Six levers work a robot's shelf lift, 2,400 a year: four raise the load through links, and two stand upright on the same kind of shaft and take the drive rods. All have their outer eye 60 from the axis of a 30 mm shaft, whose 8 mm wide key stands 3 proud over a length of 20 and points at that eye, which takes either a pressed-in bush or a pressed-in pin, both 23 across. With the load off centre, the worst lever passes 215 N m through its key, the raising levers carry up to 2.1 kN at the eye, there is 21 between the link plates that straddle it, and a frame edge passes 22 from the eye's centre.

Both jobs share the same shaft, reach and 23 mm seat, so one shape serves all six. It is 20 thick, which leaves 0.5 to each link plate and covers the whole key.

The key decides the material. 215 N m at a 15 mm radius is 14.3 kN on 3 × 20 mm of keyway, or 239 MPa. Quenched and tempered 42CrMo4 takes that without the keyway widening. Bending is slight by comparison.

The hub has a radius of 24, which leaves 9 round the shaft. The outer eye has 17, which leaves 5.5 round the seat and clears the frame edge by 5. Straight tangents join the two.

An M6 set screw opposite the key stops the lever rattling on the shaft. The profile is laser-cut from 22 mm plate, then faced and bored, and the keyway is broached.

The part in build123d (millimetres):

```python
"""Lever."""

import math
from functools import cache
from build123d import *

PLATE_T = 20  # the lever's thickness
LEVER_L = 60
SHAFT_D = 30
BUSH_D = 23
KEY_W = 8


def polar(r, degrees, centre=(0, 0)):
    return centre[0] + r * math.cos(math.radians(degrees)), centre[1] + r * math.sin(math.radians(degrees))


def outline(points):
    """A polygon; a third number rounds that corner."""
    with BuildSketch() as s:
        with BuildLine():
            Polyline([p[:2] for p in points], close=True)
        make_face()
        for x, y, r in (p for p in points if len(p) > 2):
            fillet(s.vertices().sort_by_distance((x, y, 0))[0], r)
    return s.sketch


def two_eyes(r0, r1, length):
    """Two circles on the x axis and their tangents."""
    a = math.degrees(math.acos((r0 - r1) / length))
    with BuildSketch() as s:
        with BuildLine():
            ThreePointArc(polar(r0, a), (-r0, 0), polar(r0, -a))
            Line(polar(r0, -a), polar(r1, -a, (length, 0)))
            ThreePointArc(polar(r1, -a, (length, 0)), (length + r1, 0), polar(r1, a, (length, 0)))
            Line(polar(r1, a, (length, 0)), polar(r0, a))
        make_face()
    return s.sketch


def prism(sketch, z0, z1, plane=Plane.XY, mode=Mode.ADD):
    extrude(plane.offset(z0) * sketch, amount=z1 - z0, dir=plane.z_dir, mode=mode)


def boss(d, z0, z1, points=((0, 0),), plane=Plane.XY, mode=Mode.ADD):
    with BuildSketch(plane.offset(z0)) as s:
        with Locations(*points):
            Circle(d / 2)
    extrude(s.sketch, amount=z1 - z0, dir=plane.z_dir, mode=mode)


def holes(d, z0, z1, points=((0, 0),), plane=Plane.XY):
    boss(d, z0, z1, points, plane, Mode.SUBTRACT)


def countersinks(d, z, points=((0, 0),)):
    """90 degree cones, d across at the face z."""
    with Locations(*[(*p, z) for p in points]):
        Cone(0, d / 2, d / 2, align=(Align.CENTER, Align.CENTER, Align.MAX), mode=Mode.SUBTRACT)


def seats(d, t, points=((0, 0),)):
    """H7 bores through a plate, with a lead-in of 0.5 on top."""
    holes(d, 0, t, points)
    countersinks(d + 1, t, points)


def keyway(w, reach, t):
    prism(outline([(0, -w / 2), (reach, -w / 2), (reach, w / 2), (0, w / 2)]), 0, t, mode=Mode.SUBTRACT)


KEYWAY_DEPTH = 3.3
LEVER_HUB_R, LEVER_END_R = 24, 17


@cache
def make_lever():
    with BuildPart() as p:
        prism(two_eyes(LEVER_HUB_R, LEVER_END_R, LEVER_L), 0, PLATE_T)
        seats(SHAFT_D, PLATE_T)
        seats(BUSH_D, PLATE_T, [(LEVER_L, 0)])
        keyway(KEY_W, SHAFT_D / 2 + KEYWAY_DEPTH, PLATE_T)
        holes(6, -LEVER_HUB_R, 0, [(0, PLATE_T / 2)], Plane.YZ)
    return p.part


result = make_lever()
```
